The cable of a fibre plug has aramid yarn under a soft jacket. Both must be clamped to the plug's metal post by one piece, fitted in seconds at the bench.

From the post's root, in mm:
- post 3.8 across, 5.5 long, with the yarn spread 0.1 thick over it
- collar at the root, 5.6 across with two flats 5.0 apart, as an end stop
- thin tube in the post's bore, 1.6 across, which can reach out to 6.6 and must stay free
- jacket 2.4 across, starting at 7.0
- rubber boot pushed over everything: bore 4.9 up to 6.0, narrowing to 3.6 at 7.5 and then slowly to 2.5 at 41.5; it may be stretched by a tenth

Loads are 100 N along the cable and 35 N sideways where the jacket leaves the clamp. Indoor use. Quantity 400,000 a year.

I crimp the piece on, so the metal must flow without cracking, which suits C260 brass. A round stepped blank is cold-formed from wire, with little scrap, and tinned. The shape described here is the crimped one.

The barrel is 6 long, so it covers the whole post. It closes to a 4.0 bore on the yarn, with a hexagon 4.8 across flats. Its corners stay at 5.2, so the boot grips them.

A 1 mm cone leads to the neck, which starts where the jacket does and leaves the tube free. The neck is 4 long and closes to 2.2, biting 0.2 into the jacket's diameter. It is 3.05 across flats.

If the neck alone took the pull, its stress would be 100 N/4.25 mm² = 24 MPa. Sideways load bends its root with 35 N × 4 mm = 140 N·mm, about 60 MPa. The grip on yarn and jacket has to be proved by a pull test.

The model, in FreeCAD:

```python
"""Crimp sleeve. z runs to the cable from the face of the plug's nose; the post's root is at POST_Z, 17.6."""

import math

import FreeCAD as App
import Part
from FreeCAD import Vector

FLOAT = 3.0
SHOULDER_Z = 10.5
LIP_L = 0.8
BODY_L = SHOULDER_Z + LIP_L + FLOAT
FLANGE_L = 0.8
GROOVE_L = 1.5
COLLAR_L = 1
BOOT_Z = BODY_L + FLANGE_L
COLLAR_Z = BOOT_Z + GROOVE_L
POST_Z = COLLAR_Z + COLLAR_L
YARN_D = 4.0
BARREL_D, BARREL_AF, BARREL_L = 5.2, 4.8, 6  # crimped on yarn and post
NECK_D, NECK_AF, NECK_L, NECK_BORE = 3.5, 3.05, 4, 2.2  # crimped 0.2 into the jacket
STEP_L = 1
STEP_Z = POST_Z + BARREL_L  # the sleeve is pushed home against the collar
NECK_Z = STEP_Z + STEP_L
SLEEVE_END = NECK_Z + NECK_L


def revolved(*steps):
    """A solid of revolution about z through (diameter, z) steps."""
    points = [(0, steps[0][1]), *[(d / 2, z) for d, z in steps], (0, steps[-1][1])]
    wire = Part.makePolygon([Vector(0, r, z) for r, z in points + points[:1]])
    return Part.Face(wire).revolve(Vector(0, 0, 0), Vector(0, 0, 1), 360)


def hexagon(flats, z0, z1):
    """A hexagonal prism from z0 to z1, with corners on the x axis."""
    r = flats / math.cos(math.pi / 6) / 2
    corners = [
        Vector(r * math.cos(i * math.pi / 3), r * math.sin(i * math.pi / 3), z0)
        for i in range(6)
    ]
    wire = Part.makePolygon(corners + corners[:1])
    return Part.Face(wire).extrude(Vector(0, 0, z1 - z0))


barrel_bore = YARN_D
neck_bore = NECK_BORE
crimped = True

sleeve = revolved(
    (BARREL_D, POST_Z), (BARREL_D, STEP_Z), (NECK_D, NECK_Z), (NECK_D, SLEEVE_END)
).cut(
    revolved((barrel_bore, POST_Z), (barrel_bore, STEP_Z), (neck_bore, NECK_Z), (neck_bore, SLEEVE_END))
)
if crimped:
    for z0, z1, flats in (POST_Z, NECK_Z, BARREL_AF), (NECK_Z, SLEEVE_END, NECK_AF):
        die = Part.makeCylinder(BARREL_D, z1 - z0, Vector(0, 0, z0)).cut(hexagon(flats, z0, z1))
        sleeve = sleeve.cut(die)

result = sleeve
Part.show(result)
```
